In a remote-handling arm, rope capstans stand inside a round gear housing. Each turns on a short axle fixed to the housing wall at one end only.

- Housing: 188 mm bore, 12 mm wall. The axle's hole is 12 mm, with a 17.9 mm, 90° countersink outside for an M8 flat head. Nothing may stand proud.
- All distances run inward from the bore's surface at the hole.
- Bearing: double-row, 10 × 30 × 14 mm, from 4.5 to 18.5 mm. Its outer ring and the capstan turn; the capstan's end face is also at 4.5 mm.
- Peak rope pull: 1.0 kN along the housing, up to 25.5 mm in.
- Peak gear force: 1.6 kN square to the rope, 32.5 mm in.
- Greased, slow turning.
- 660 a year.

The bearing fixes a 10 mm stub, and the load overhangs it. At its root the rope gives 1.0 kN × 21 mm and the gear 1.6 kN × 28 mm, together 50 N·m. The M8 tapping drill just reaches this section and leaves 78 mm³, so the peak stress is about 640 MPa. Mild steel would bend. Quenched and tempered 42CrMo4 bar of this size yields at about 750 MPa. But at a sharp corner repeated pulls would start a crack, so the corner at this root has a 0.5 mm radius, which the bearing's own 0.6 mm corner clears. Even so rounded, the corner about doubles the stress, to some 1300 MPa at the peak, and many pulls near the peak can still crack it. How many the axle stands must be tested before it carries a load.

All features share one axis, so the axle is turned from bar. A 15 mm collar, 1 mm thick, touches only the bearing's inner ring and keeps the 22 mm flange clear of the turning capstan. On the bare curved wall only two of the flange's edges would seat, one on either side round the bore. Along the housing it would stand 0.6 mm clear, and there the rope's 1.0 kN × 25.5 mm, about 26 N·m, could rock the axle on those two edges. So the flange's face lies level with the bore's crown, and the housing's designer is asked to spot-face the bore 23 mm wide, flat to its crown, and to break the hole's edge there by 0.5 mm, which clears the turning tool's radius at the spigot. The flange then bears all round. Rope and gear (1.6 kN × 32.5 mm) together put 58 N·m on it. To tip it over its rim, 10.7 mm out, they would have to overcome a screw that pulls with less than 5.4 kN, and a tightened M8 pulls with over 10 kN.

An 11.97 mm spigot centres the axle in its hole. It stops short of the countersink, and its M8 thread lets one flat screw pull the flange home from outside. In a 17.9 mm countersink the head's sides would stand up to 0.4 mm proud of the round housing, so the housing's designer is also asked to cut it 0.4 mm deeper, to 18.7 mm. The screw's cone is 4.96 mm deep and then reaches 5.36 mm below the outside, but the spigot ends at 5 mm: at a plain thread's mouth the head would jam on the spigot and leave the flange loose. So the mouth is countersunk to 10 mm at 90°, which leaves the head 0.6 mm to spare.

The model, in OpenSCAD:

```openscad
// Capstan axle. z points outward through the housing wall, and the bore's surface is at z = 48.

$fn = 96;

EDGE = 0.3;  // lead-in chamfer
SLIP = 0.1;
PITCH = 1.25;  // M8
HOUSING_BORE = 188;
SHAFT_R = 46;
CAPSTAN_TOP = 43.5;
CAPSTAN_SPIGOT = 12;
CAPSTAN_BEARING = [10, 30, 14];  // bore, outside diameter, width

SHOULDER = 15;
FLANGE = 22;
FILLET = 0.5;  // the bearing's own 0.6 corner clears it
THREAD = 8;
THREAD_DEPTH = 8;
SINK = 10;  // the wide mouth clears the screw's cone

wall = HOUSING_BORE / 2 - SHAFT_R;  // the flange seats here, on a flat spot-faced in the bore
top = wall + 7;

// Half section of the axle, with its outer corners chamfered.
module section() {
    start = CAPSTAN_TOP - CAPSTAN_BEARING[2];
    journal_r = CAPSTAN_BEARING[0] / 2;
    shoulder_r = SHOULDER / 2;
    flange_r = FLANGE / 2;
    spigot_r = (CAPSTAN_SPIGOT - 0.03) / 2;

    polygon(concat(
        [
            [0, start],
            [journal_r - EDGE, start],
            [journal_r, start + EDGE]
        ],
        [for (a = [180:-7.5:90])
            [journal_r + FILLET + FILLET * cos(a), CAPSTAN_TOP - FILLET + FILLET * sin(a)]],
        [
            [shoulder_r - EDGE, CAPSTAN_TOP],
            [shoulder_r, CAPSTAN_TOP + EDGE],
            [shoulder_r, CAPSTAN_TOP + 1],
            [flange_r - EDGE, CAPSTAN_TOP + 1],
            [flange_r, CAPSTAN_TOP + 1 + EDGE],
            [flange_r, wall - EDGE],
            [flange_r - EDGE, wall],
            [spigot_r, wall],
            [spigot_r, top - EDGE],
            [spigot_r - EDGE, top],
            [0, top]
        ]
    ));
}

// Blind tapped hole, countersunk and drilled three pitches deeper than its thread.
module tapped_hole(d, depth, sink) {
    drill_r = (d - PITCH) / 2;
    drill_depth = depth + 3 * PITCH;

    rotate_extrude()
        polygon([
            [0, SLIP],
            [sink / 2 + SLIP, SLIP],
            [d / 2, (d - sink) / 2],
            [d / 2, -depth],
            [drill_r, -depth],
            [drill_r, -drill_depth],
            [0, -drill_depth - 0.6 * drill_r]
        ]);
}

difference() {
    rotate_extrude() section();
    translate([0, 0, top]) tapped_hole(THREAD, THREAD_DEPTH, SINK);
}
```
